Housing for a 92 × 92 × 25 mm server fan, 12 V, to UL 94 V-0. Datum: shaft axis at the outlet face, z toward the inlet.

- Mounting holes on an 82.5 mm square, about 4.4 mm in diameter. A 1 mm wire hook pulls in each with 2 N.
- Rubber corner pads grip a 4.4 mm flange at both faces. Each wraps a corner that ends 3.6 mm outside the hole's centre, and pushes two 2.4 mm pegs through, 1 and 6 mm inward of that centre.
- The impeller is 86 mm in diameter; its hub starts at z = 6.
- A brass bearing tube on the axis, 11.5 mm in diameter at its grooved foot, carries motor and rotor.
- A round driver board, 29 mm in diameter, lies at z = 4, with a 2 mm notch in its edge. Four 1 mm wires leave it for one corner, with their plug already on, and mustn't reach the blades.

Volume is 40,000 a year.

A shape this involved, at 40,000 a year, is a moulding. PBT-GF30 V0 meets the fire rating and is stiff enough to hold the blade gap. Two mould halves part along the shaft, and four corner slides form the waist between the flanges.

The bore has a radius of 43.7 mm at its throat and widens with 0.8° of draft, so the blades clear it by at least 0.7 mm. The inlet widens in three steps.

Four struts hold a dish behind the hub. The plastic is moulded round the tube's foot, and its groove locks the tube. The board rests on a boss at z = 4, and a rib in its notch sets its angle.

The wires lie in a channel beside one strut, under two tabs that keep them off the blades. A slit in the dish's wall lets them in from the side, with their plug on. The rim's 1.8 mm slit pinches them in pairs.

The part in CadQuery (millimetres):

```python
"""Fan frame."""

from math import radians, tan
import cadquery as cq

FAN, FAN_T, FAN_PITCH, FAN_HOLE = 91.5, 25, 82.5, 4.4  # the pads stand proud of the frame
FLANGE_T, FRAME_EDGE, DRAFT, ROOT_R = 4.4, 0.3, 0.8, 0.8
SLOPE, LEAN = tan(radians(DRAFT)), 0.1  # draft of deep walls, and of short ones
THROAT_R, THROAT_Z, FLARE_Z, FLAT_R = 43.7, 3.5, 17, 44
OUTLET_R = 47.3
STEPS, INLET_R, INLET_STEP = 3, 45, (1.1, 1.2)
WAIST_R, WAIST_STEP = 46, (0.7, 1.7)
DIMPLES, DIMPLE_ROWS, DIMPLE_R, DIMPLE_DEEP = 36, (9, 12, 15), 4, 0.15
STRUTS, STRUT_ANGLE, STRUT_OFFSET = 4, 227, 15.3
STRUT_W, STRUT_BACK, STRUT_RIDGE, STRUT_H = 3, 2.6, 0.8, 5
DISH_R, DISH_H, DISH_T = 17.3, 5.2, 1.6
TABS, TAB_W, TAB_T = [(9, 14), (24, 28.5)], 6, 1.3  # they keep the lead off the blades
CHANNEL_W, CHANNEL_START, CHANNEL_EXIT = 5, -1.5, 48.5  # way of the lead to the corner
CHANNEL_Y = STRUT_OFFSET - STRUT_W / 2 - CHANNEL_W / 2 - 0.1
SLIT_W = 2  # opens the dish's wall, so that the lead is laid in from the side with its plug on
KEY_W = 1.6
GRIP_W = 1.8  # slit in the rim that pinches the wires, two by two, and takes a pull off their solder
PAD_OUT = 5
PAD_IN = 8
PAD_R = 4.5
SKIRT_T = 1.4
PEGS = [(-1, -6), (-6, -1)]
PEG_D = 2.4
STATOR_BORE, GLUE_PLAY = 10, 0.06  # glued, so that the stator doesn't squeeze the bearing
TUBE_D, TUBE_TOP, TUBE_FOOT_D, STATOR_Z, TUBE_CHAMFER = STATOR_BORE - GLUE_PLAY, 17, 11.5, 8.5, 0.3
TUBE_KEY_D, TUBE_KEY, DISH_BOSS_D = 10.5, (1.5, 3), 15  # the frame is moulded round the knurled foot and into this groove
BOARD_D = 29
BOARD_Z = 4
BOARD_ANGLE = 32


def turned(profile):
    """A profile of (r, z), revolved about z."""
    return cq.Workplane("XZ").polyline(profile).close().revolve(360, (0, 0, 0), (0, 1, 0))


def about_z(body, angle):
    return body.rotate((0, 0, 0), (0, 0, 1), angle)


def stairs(r, z, run, rise):
    """Steps that widen from (r, z), each with a sloping tread and riser."""
    return [(r + run * (i + a), z + rise * (i + b)) for i in range(STEPS) for a, b in ((0, 0), (0.75, 0.15))] + [(r + run * STEPS, z + rise * STEPS)]


def frame_body():
    """The frame's outside: two flanges, set back under the pads, and the round waist between them."""
    flat = FAN_PITCH - 2 * PAD_IN
    corner = FAN_PITCH + 2 * (PAD_OUT - SKIRT_T)
    steps = stairs(WAIST_R, FLANGE_T + STEPS * WAIST_STEP[1], WAIST_STEP[0], -WAIST_STEP[1])
    rear = steps + [(steps[-1][0] + 20, FLANGE_T - 20 * SLOPE)]
    return (
        cq.Workplane().rect(corner, corner).extrude(FAN_T)
        .edges("|Z").fillet(PAD_R - SKIRT_T)
        .union(cq.Workplane().rect(FAN, flat).extrude(FAN_T))
        .union(cq.Workplane().rect(flat, FAN).extrude(FAN_T))
        .edges().filter(lambda edge: edge.Length() > 2 * FAN_T).chamfer(FRAME_EDGE)
        .cut(turned(rear + [(r, FAN_T - z) for r, z in reversed(rear)]))
    )


def bore_r(z):
    return THROAT_R + (z - THROAT_Z) * SLOPE


def air_way():
    """The bore with its stepped inlet, flattened at the four sides, less the struts."""
    inlet = stairs(INLET_R, FAN_T - STEPS * INLET_STEP[1], *INLET_STEP)
    side = [(FLAT_R + THROAT_Z * SLOPE, 0), (FLAT_R, THROAT_Z), (FLAT_R + (FAN_T - THROAT_Z) * SLOPE, FAN_T)]
    flats = cq.Workplane("XZ").polyline(side + [(-x, z) for x, z in reversed(side)]).close().extrude(FAN, both=True)
    way = (
        turned([(0, 0), (OUTLET_R, 0), (THROAT_R, THROAT_Z), (bore_r(FLARE_Z), FLARE_Z), *inlet, (0, FAN_T)])
        .intersect(flats)
        .intersect(about_z(flats, 90))
    )
    for i in range(STRUTS):
        way = way.cut(about_z(strut(), STRUT_ANGLE + i * 360 / STRUTS))
    return way


def dish_core():
    """The room inside the middle of the dish's wall, where struts and tabs end."""
    return cq.Workplane().circle(DISH_R - DISH_T / 2).extrude(FAN_T)


def strut():
    side = [(STRUT_BACK / 2, 0), (STRUT_W / 2, THROAT_Z), (STRUT_RIDGE / 2, STRUT_H)]
    return (
        cq.Workplane("YZ").center(STRUT_OFFSET, 0)
        .polyline(side + [(-y, z) for y, z in reversed(side)]).close()
        .extrude(FAN / 2)
        .cut(dish_core())
    )


def motor_dish():
    dish = turned([
        (0, 0), (DISH_R - LEAN, 0), (DISH_R, THROAT_Z), (DISH_R - LEAN, DISH_H), (DISH_R - DISH_T, DISH_H), (DISH_R - DISH_T - LEAN, DISH_T),
        (DISH_BOSS_D / 2 + LEAN, DISH_T), (DISH_BOSS_D / 2, BOARD_Z), (0, BOARD_Z),
    ])
    dish = dish.edges("%CIRCLE").filter(lambda edge: abs(edge.Center().z - DISH_T) < 0.01).fillet(ROOT_R)
    key_h = DISH_H - DISH_T / 2
    spread = 2 * key_h * SLOPE  # the key is KEY_W wide at its top
    key = (
        cq.Workplane(origin=(0, 0, DISH_T / 2)).center(BOARD_D / 2 + KEY_W / 2, 0)
        .slot2D(2 * KEY_W + spread, KEY_W + spread)
        .extrude(key_h, taper=DRAFT)
    )
    return dish.union(about_z(key, BOARD_ANGLE))


def lead_way():
    """A channel in the outlet face beside one strut, slits through the dish's wall and the rim, and a notch through the flange."""
    channel = cq.Workplane()
    for start, length, y, width, depth in (
        (CHANNEL_START, TABS[1][0] - CHANNEL_START, CHANNEL_Y, CHANNEL_W, THROAT_Z), (TABS[0][0], DISH_R - TABS[0][0], CHANNEL_Y - CHANNEL_W / 2, SLIT_W, DISH_H),
        (DISH_R, FAN, CHANNEL_Y, GRIP_W, THROAT_Z), (CHANNEL_EXIT, FAN, CHANNEL_Y, CHANNEL_W, FLANGE_T),
    ):
        channel = channel.moveTo(start + length / 2, y).rect(length, width).extrude(depth, taper=2)
    return about_z(channel, STRUT_ANGLE)


def tube_outside(length):
    top, foot, key, (low, high) = TUBE_D / 2, TUBE_FOOT_D / 2, TUBE_KEY_D / 2, TUBE_KEY
    return turned([
        (0, 0), (foot, 0), (foot, low), (key, low), (key, high), (foot, high), (foot, STATOR_Z), (top, STATOR_Z),
        (top, length - TUBE_CHAMFER), (top - TUBE_CHAMFER, length), (0, length),
    ])


frame = frame_body().cut(air_way()).union(motor_dish()).cut(tube_outside(TUBE_TOP))

tabs = cq.Workplane(origin=(0, 0, THROAT_Z))
tab_length = TAB_W + STRUT_W / 2
for start, end in TABS:
    tabs = tabs.moveTo((start + end) / 2, STRUT_OFFSET - tab_length / 2).rect(end - start, tab_length)
tabs = tabs.extrude(TAB_T).cut(dish_core())
frame = frame.union(about_z(tabs, STRUT_ANGLE)).cut(lead_way())

holes = (
    cq.Workplane()
    .rarray(FAN_PITCH, FAN_PITCH, 2, 2).circle(FAN_HOLE / 2)
    .pushPoints([(i * (FAN_PITCH / 2 + x), j * (FAN_PITCH / 2 + y)) for x, y in PEGS for i in (-1, 1) for j in (-1, 1)])
    .circle(PEG_D / 2 + 0.05)
    .extrude(FLANGE_T, taper=DRAFT)
)
frame = frame.cut(holes).cut(holes.rotate((0, 0, FAN_T / 2), (1, 0, FAN_T / 2), 180))

ball = about_z(cq.Workplane().sphere(DIMPLE_R), 180).val()  # its seam faces the axis, clear of the wall
for row, z in enumerate(DIMPLE_ROWS):
    dimples = (
        cq.Workplane(origin=(0, 0, z))
        .polarArray(bore_r(z) + DIMPLE_DEEP - DIMPLE_R, (row + 0.5) * 180 / DIMPLES, 360, DIMPLES)
        .eachpoint(lambda loc: ball.moved(loc), True)
    )
    frame = frame.cut(dimples)

result = frame
```
